Six posts hang a battery and camera tray below a drone's body. Design the post.

- The tray's top face is 90 mm below the body plate's underside. The posts alone set this distance.
- Battery, camera and tray weigh about 10 kg together and see 2 g, so a post carries about 33 N in tension, and more when the load shifts.
- At the top, four of the posts go on M4 studs that stand 8.5 mm out of the plate. The other two meet M4 screws that reach 7 mm below it. One design is wanted for all six.
- At the bottom, an M4 screw comes up through the tray and reaches 7 mm above it.
- A mechanic must be able to tighten the post on its stud with an ordinary spanner.
- Used outdoors; 1,800 a year.

With 33 N to carry, strength hardly matters. What counts is equal length and a square face at each end. I saw 10 mm bright bar of 6061-T6 and face it to 90 mm on the lathe, which leaves most of the outside as bought and keeps 1,800 a year cheap.

Both ends have an M4 thread 10 mm deep. That takes the 8.5 mm stud as well as the 7 mm screws, so one post fits all six places and either end would hold. Round the thread 3 mm of metal remains, enough to bear on the plate without digging in. The rims have a small chamfer of 0.3 mm.

Two flats, 8 mm apart and 9 mm long, are milled 4 mm below the upper end. They take a standard 8 mm spanner, and the full round end above them keeps its whole bearing face.

CAD program (FreeCAD, mm):

```python
"""Battery post."""

import FreeCAD as App
import Part
from FreeCAD import Vector

PITCH = {3: 0.5, 4: 0.7, 5: 0.8, 8: 1}  # of the tapped holes
SOCKET_TAP = 10
POST_D = 10
POST_L = 90
POST_FLATS = 8
POST_GRIP = (4, 13)


def drill_depth(d, depth):
    return depth + 3 * PITCH[d]


def tapped(d, depth):
    """A blind tapped hole along -z with its tap drill's point."""
    core, deep = d - PITCH[d], drill_depth(d, depth)
    along = Vector(0, 0, -1)
    thread = Part.makeCylinder(d / 2, depth, Vector(0, 0, 0), along)
    drill = Part.makeCylinder(core / 2, deep - depth, Vector(0, 0, -depth), along)
    point = Part.makeCone(core / 2, 0, 0.3 * core, Vector(0, 0, -deep), along)
    return thread.multiFuse([drill, point]).removeSplitter()


post = Part.makeCylinder(POST_D / 2, POST_L)
post = post.makeChamfer(0.3, [e for e in post.Edges if isinstance(e.Curve, Part.Circle)])

socket = tapped(4, SOCKET_TAP)
post = post.cut(socket.translated(Vector(0, 0, POST_L)))
post = post.cut(socket.rotated(Vector(0, 0, 0), Vector(1, 0, 0), 180))

for s in (1, -1):  # spanner flats
    corner = Vector(s * POST_FLATS - POST_FLATS / 2, -POST_D / 2, POST_L - POST_GRIP[1])
    post = post.cut(Part.makeBox(POST_FLATS, POST_D, POST_GRIP[1] - POST_GRIP[0], corner))

result = post.removeSplitter()
Part.show(result)
```
